Inside a robot's forearm barrel a 9 mm cable bundle lies as a U round a 70 mm shaft. As the shaft turns 200° each way, the bend rolls along. We need the smooth surface that it rolls in. Lengths run forward from the barrel's inner rear face. The rough chamber is 154 mm across. At its front, from 91 to 101, is a machined bore of 118; a bearing closes it at 101. At the top a rib 8 wide, which starts 47 from the axis and runs outward, stands up from the rear face to 3.5. The bundle enters from the side near the rear, about 15° to 38° above level, and its fixed end must be tied down level with the axis, 51 from it on that same side. Assembly is from the front. Dry, warm, and moving all day. 1,500 a year.

The bundle rubs as it rolls, so the surface should be slippery and free of joints. Acetal does that without grease. A cup turned from tube gives one smooth wall and a floor, and at this volume it saves the cost of a mould.

It is 99 mm long, from 1.5 to 100.5, so it stays 0.5 off the bearing. Only its front 9.5 mm are full size, 118.08 for a light press in the 118 bore. The rest is 117.4 and slides in freely. The inside is 112, which leaves 21 round the shaft for the 9 mm bundle. The 2 mm floor has a 78 mm hole that clears the shaft by 4.

An 11 mm slot in the floor fits over the rib with play and keeps the cup from turning. A 15 mm wide slot lets the bundle in, and two 6 mm holes, 13 apart, take the tie; the outer one breaks through the wall as a notch.

The part in CadQuery (millimetres):

```python
"""Loop liner.

x runs forward and z up. The barrel's inner rear face lies at x = 175, and the shaft's axis at y = 0, z = 200; the bundle enters on the -y side.
"""

import math
import cadquery as cq

RISE = 200  # height of the shaft's axis
TIGHT = 0.02  # on a shaft or a large ring that is pressed in
BARREL_FRONT = 290
CHAMBER = (170, 266)  # room for the wrist motors' cable loop
ROLL_BEARING = (90, 130, 16)
ROLL_BEARING_FRONT = BARREL_FRONT + 2  # the bearing stands 2 proud of the barrel
ROLL_BEARING_X = ROLL_BEARING_FRONT - ROLL_BEARING[2]
SEAL_BOSS_X = 175
LINER_D, LINER_X, LINER_WALL, LINER_FLOOR = 118, (SEAL_BOSS_X + 1.5, ROLL_BEARING_X - 0.5), 3, 2  # the smooth cup in which the loop rolls
LINER_KEY = [(0, RISE + 51, 4), (0, RISE + 76, 4)]  # a rib that keeps the cup from turning
LOOP_R = 51

LINER_R, LINER_BORE_R = LINER_D / 2 + 2 * TIGHT, LINER_D / 2 - LINER_WALL
REAR, FRONT = LINER_X
FLOOR = REAR + LINER_FLOOR
BODY_R = LINER_D / 2 - 0.3

# half section of (place along the axis, radius), with its chamfers
LOOP_LINER = [
    (REAR, 39 + 0.3), (REAR, BODY_R - 0.5), (REAR + 0.5, BODY_R),
    (CHAMBER[1] - 2, BODY_R), (CHAMBER[1], LINER_R),
    (FRONT - 0.3, LINER_R), (FRONT, LINER_R - 0.3),
    (FRONT, LINER_BORE_R + 1), (FRONT - 1, LINER_BORE_R),
    (FLOOR + 1, LINER_BORE_R), (FLOOR, LINER_BORE_R - 1),
    (FLOOR, 39 + 0.5), (FLOOR - 0.5, 39), (REAR + 0.3, 39),
]

liner = (
    cq.Workplane("XY", origin=(0, 0, RISE))
    .polyline(LOOP_LINER)
    .close()
    .revolve(360, (0, 0, 0), (1, 0, 0))
)

# the cutters start 1 behind the rear face; y and z are their sketch axes
behind = cq.Workplane("YZ", origin=(REAR - 1, 0, 0))

# harness entry
(y0, z0), (y1, z1) = (-55, RISE + 15), (-47, RISE + 37)
harness_entry = (
    behind.center((y0 + y1) / 2, (z0 + z1) / 2)
    .slot2D(math.dist((y0, z0), (y1, z1)) + 15, 15, math.degrees(math.atan2(z1 - z0, y1 - y0)))
    .extrude(13 + 1)
)

# key slot
key_low, key_high = LINER_KEY[0][1], LINER_KEY[1][1]
key_width = 2 * (LINER_KEY[0][2] + 1.5)
key_slot = (
    behind.center(0, (key_low + key_high) / 2)
    .slot2D(key_high - key_low + key_width, key_width, 90)
    .extrude(4 + 1)
)

# Cable tie
cable_tie = (
    behind.pushPoints([(-LOOP_R + 13 / 2, RISE), (-LOOP_R - 13 / 2, RISE)])
    .circle(6 / 2)
    .extrude(12 + 1)
)

result = liner.cut(harness_entry).cut(key_slot).cut(cable_tie)
```
